A carbon fibre mast with a 39 mm bore and 44 mm outside diameter stands on an aluminium spigot in salt water, where the two materials must never touch. This part goes between them and stays in the mast when it is lifted off. The spigot is 32.75 mm across and 150 mm long, on a 45 mm shoulder. A 6 mm pin sticks out of the spigot, 4.5 mm above the shoulder, and fixes which way the mast faces. Stays press the mast down with 1.9 kN. Ten pieces a year will do.

The piece must insulate carbon from aluminium, stay stiff when wet and take glue. Phenolic laminate does that, and at ten a year it is simply turned from rod.

The sleeve is 38.8 mm outside, which leaves 0.1 mm all round for epoxy in the mast. Its 33 mm bore slides on the spigot. At 150 mm overall it covers the whole spigot.

A flange 45 mm across and 12 mm thick sits under the end of the mast and keeps the carbon off the shoulder. The mast's end bears on 326 mm² of it, so the laminate, which stands over 100 MPa, carries the stays' load at about 1,900 / 326 = 5.8 MPa, a little more beside the notch. That notch is 6.4 mm wide and 9 mm high, cut through one side only, so it drops over the pin in one position.

The model, in build123d:

```python
"""Heel liner. Bonded into the mast: it keeps the carbon off the spigot and its shoulder, and its notch goes over the spigot's pin, so that the mast seats one way only.
z = 0 is the flange's upper face, where the mast ends; the spigot's shoulder is at z = -12."""

from build123d import *

LEAD = 0.5  # lead-in of bores, spigots and shaft ends
MAST_D = (44, 29)
MAST_WALL = 2.5
FOOT_SPIGOT = 150
HEEL_BORE = 33
HEEL_T = 12
HEEL_NOTCH = (6.4, 9)
ABOVE = (Align.CENTER, Align.CENTER, Align.MIN)


def half_section(outside, inside=None, lead=LEAD, tapers=None):
    """The section of a turned piece. Each side reads z, diameter, z, diameter, ..., z; outer corners are chamfered.
    tapers gives the corners at some z a lead-in of their own: (on the radius, along the axis)."""
    def steps(row):
        return [(row[k] / 2, row[k + j]) for k in range(1, len(row), 2) for j in (-1, 1)]

    corners = [Vector(p) for p in steps(outside) + steps(inside or (outside[0], 0, outside[-1]))[::-1]]
    points = []
    for before, here, after in zip(corners[-1:] + corners, corners, corners[1:] + corners[:1]):
        come, go = (here - before).normalized(), (after - here).normalized()
        taper = (tapers or {}).get(here.Y, (lead, lead))
        back, on = taper if come.X else taper[::-1]
        points += [here - come * back, here + go * on] if lead and here.X and come.cross(go).Z > 0 else [here]
    with BuildSketch(Plane.XZ) as sketch:
        Polygon(*points, align=None)
    return sketch.sketch


FOOT_D = MAST_D[0] + 1

top = FOOT_SPIGOT - HEEL_T
with BuildPart() as liner:
    revolve(half_section((-HEEL_T, FOOT_D, 0, MAST_D[0] - 2 * MAST_WALL - 0.2, top), (-HEEL_T, HEEL_BORE, top)), Axis.Z)
    with Locations((-FOOT_D / 2, 0, -HEEL_T)):
        Box(FOOT_D / 2, *HEEL_NOTCH, align=ABOVE, mode=Mode.SUBTRACT)

result = liner.part
```
